A robot joint is held at standstill by a pin that drops into a toothed wheel on the motor shaft. Design the wheel.

It sits loose on a 20 mm shaft, between a flat seat of 22.5 mm diameter and a wave spring. The spring presses with 250 N when it is 2 mm high, and its circlip lies 3.5 mm from the seat. Wheel and shaft turn together at up to 3,000 rpm, and must slip, at about 0.85 N m, if the pin drops too early.

The pin is 3 mm thick and moves radially, its axis 0.75 mm above the seat. Drawn back, its tip is 18.2 mm from the shaft's centre; dropped, 15.2 mm. The gear behind the motor is 100:1, and the joint may move 1° at most before it is caught. 100 wheels a year.

Six teeth catch the motor within 60°, so the joint moves 0.6° at most. More teeth would catch sooner, but narrow the gaps that a moving pin has to find.

Circlip and spring leave 1.5 mm for the thickness. I laser-cut the wheel from hard spring-steel strip: it is flat and hard already, as the friction faces need, and no tool has to be paid for. Tumbling takes the burr off.

The teeth end at 17.4 mm radius, 0.8 mm clear of the drawn pin, and overlap the dropped one by 2.2 mm. The root circle, 13.5 mm, leaves 1.7 mm under its tip. Each tooth is 3 mm wide. At slip, 0.85 N m at the very tip is 49 N; over 3.9 mm that bends the root with 49 × 3.9 / (1.5 × 3² / 6) = 85 MPa, low for this steel.

The bore is 20.2 mm, so the wheel turns freely when it slips. Corners are rounded by 0.8 mm.

The model, in FreeCAD:

```python
"""Large star wheel."""

import math
import FreeCAD as App
import Part
from FreeCAD import Vector

STAR_THICK, STAR_TEETH, STAR_TOOTH = 1.5, 6, 4

shaft_d = 20
star_r = shaft_d / 2 + 7.5

Z = Vector(0, 0, 1)

# the hub's seam lies inside a tooth
star = Part.makeCylinder(star_r - STAR_TOOTH, STAR_THICK).rotated(Vector(), Z, 180 / STAR_TEETH)
tooth = Part.makeBox(star_r - 0.1 - shaft_d / 2, 3, STAR_THICK, Vector(shaft_d / 2, -1.5, 0))
teeth = [tooth.rotated(Vector(), Z, (i + 0.5) * 360 / STAR_TEETH) for i in range(STAR_TEETH)]
star = star.multiFuse(teeth).removeSplitter()

# tips and roots of the teeth
corners = [e for e in star.Edges
           if e.BoundBox.ZLength > STAR_THICK / 2
           and math.hypot(e.CenterOfMass.x, e.CenterOfMass.y) > star_r - STAR_TOOTH - 0.1]
star = star.makeFillet(0.8, corners)

star = star.cut(Part.makeCylinder(shaft_d / 2 + 0.1, STAR_THICK + 2, Vector(0, 0, -1)))

result = star
Part.show(result)
```
